This is the last idler in a steering servo's gear train. It turns on a fixed 1.2 mm steel pin, greased, at about 195 rpm. Take the top of the gear it rides on as zero; that face is 3.56 mm across.

It is driven by a pinion of module 0.35, 25° flanks, 8 teeth shifted +0.2, tip 3.6 mm, axis 6.65 mm to one side, from -0.3 to 2.7. It drives a wheel of module 0.5, 25° flanks, 21 teeth shifted -0.15, tip 11.24 mm, axis 7.25 mm to the other side, from 2.8 to 7.1. Ratios are 30 : 8 in and 21 : 8 out.

A fixed face closes the space at 7.2, and the side walls stand 11.36 mm apart. With a car wheel blocked, the teeth see 24 N in and 57 N out. The parts may be damp. 200,000 a year.

Two very different tooth loads meet on one axis, so the piece is a thin wide wheel and a long coarse pinion in one moulding. Glass-filled nylon takes the 57 N with some toughness. I estimate about 90 MPa at the roots against 110 for moist material, so it needs testing.

The wheel has 30 teeth, 11.04 mm across and 2.45 mm thick. That keeps it below the output wheel, which overlaps it. The pinion has 8 teeth and is 4.6 mm long, so it covers the output wheel's whole 4.3 mm face. About 0.9 mm of wall remains between its roots and the bore.

The bore is 1.24 mm and runs the full 7.05 mm, which keeps the gear from tilting between its two offset loads. The tool forms teeth and bore in the same half so that they run true. Three gates lie in wells 0.4 mm deep, outside the face it rides on.

The model, in CadQuery:

```python
"""Third gear."""

from math import atan, cos, degrees, hypot, pi, radians, sin, sqrt, tan
import cadquery as cq

MOUTH = 0.15
SECOND_X = -6.65
OUTPUT_X = 7.25


class Gear:
    def __init__(self, teeth, shift, tip_d):
        self.teeth, self.shift, self.tip_d = teeth, shift, tip_d


class Stage:
    def __init__(self, module, angle, centres, backlash, pinion, wheel):
        self.module, self.angle, self.centres = module, angle, centres
        self.backlash, self.pinion, self.wheel = backlash, pinion, wheel


STAGE_3 = Stage(0.35, 25, -SECOND_X, 0.04, Gear(8, 0.2, 3.6), Gear(30, -0.2, 11.04))
STAGE_4 = Stage(0.5, 25, OUTPUT_X, 0.05, Gear(8, 0.15, 5.14), Gear(21, -0.15, 11.24))
TIP_CLEARANCE = 0.2  # in modules
CENTRE_PIN_D = 1.2
RUNNING_PLAY = 0.04
THIRD_WHEEL_H, THIRD_PINION_H = 2.45, 4.6
GATES = 3
GATE_WELL_D = 1.2
GATE_WELL_DEPTH = 0.4
GATE_WELL_DRAFT = 15
GATE_R = 2.5
THIRD_H = THIRD_WHEEL_H + THIRD_PINION_H


def polar(radius, angle):
    return radius * cos(radians(angle)), radius * sin(radians(angle))


def teeth(stage, gear, mate, turn, height):
    """Involute spur teeth; one arc forms each root, clear of the mate's tips. A gap is centred at the angle turn."""
    alpha, tip = radians(stage.angle), gear.tip_d / 2
    base = stage.module * gear.teeth / 2 * cos(alpha)
    root = stage.centres - mate.tip_d / 2 - TIP_CLEARANCE * stage.module
    half_gap = (pi / 2 - 2 * gear.shift * tan(alpha) + stage.backlash / stage.module / 2) / gear.teeth - tan(alpha) + alpha

    def flank(roll, side):
        return polar(base * hypot(1, roll), side * degrees(half_gap + roll - atan(roll)))

    def bottom(roll):
        """The lowest radius of the arc that leaves both flanks at that roll."""
        return base * (roll + (1 - sin(half_gap + roll)) / cos(half_gap + roll))

    start = min((k / 1000 for k in range(500)), key=lambda roll: abs(bottom(roll) - root))
    end = sqrt(((tip + stage.module / 25) / base) ** 2 - 1)
    left, right = ([flank(start + (end - start) * k / 5, side) for k in range(6)] for side in (1, -1))
    gap = (
        cq.Workplane("XY")
        .moveTo(*left[0])
        .spline(left[1:], includeCurrent=True)
        .lineTo(tip + stage.module, 0)
        .lineTo(*right[-1])
        .spline(right[-2::-1], includeCurrent=True)
        .threePointArc((bottom(start), 0), left[0])
        .close()
        .extrude(height)
        .val()
    )
    return (
        cq.Workplane("XY")
        .circle(tip)
        .extrude(height)
        .polarArray(0, turn, 360, gear.teeth)
        .eachpoint(lambda loc: gap.moved(loc), combine="cut")
    )


def pinion_of(stage, toward, height):
    """With a tooth toward its wheel."""
    return teeth(stage, stage.pinion, stage.wheel, toward + 180 / stage.pinion.teeth, height)


def wheel_of(stage, toward, height):
    """With a gap toward its pinion."""
    return teeth(stage, stage.wheel, stage.pinion, toward, height)


def gate_wells(radius):
    """Wells in a gear's underside, evenly round its bore."""
    return (
        cq.Workplane("XY")
        .polarArray(radius, 0, 360, GATES)
        .circle(GATE_WELL_D / 2)
        .extrude(GATE_WELL_DEPTH, taper=GATE_WELL_DRAFT)
    )


def socket(diameter, depth):
    """A flat-ended hole along +z, with a lead-in at its mouth."""
    radius = diameter / 2
    return (
        cq.Workplane("XZ")
        .polyline([(0, 0), (radius + MOUTH, 0), (radius, MOUTH), (radius, depth), (0, depth)])
        .close()
        .revolve(360, (0, 0, 0), (0, 1, 0))
    )


# Heights run from the wheel's underside, which is placed 0.05 above the face it rides on
result = (
    wheel_of(STAGE_3, 180, THIRD_WHEEL_H)
    .union(pinion_of(STAGE_4, 0, THIRD_PINION_H).translate((0, 0, THIRD_WHEEL_H)))
    .cut(socket(CENTRE_PIN_D + RUNNING_PLAY, THIRD_H))
    .cut(gate_wells(GATE_R))
)
```
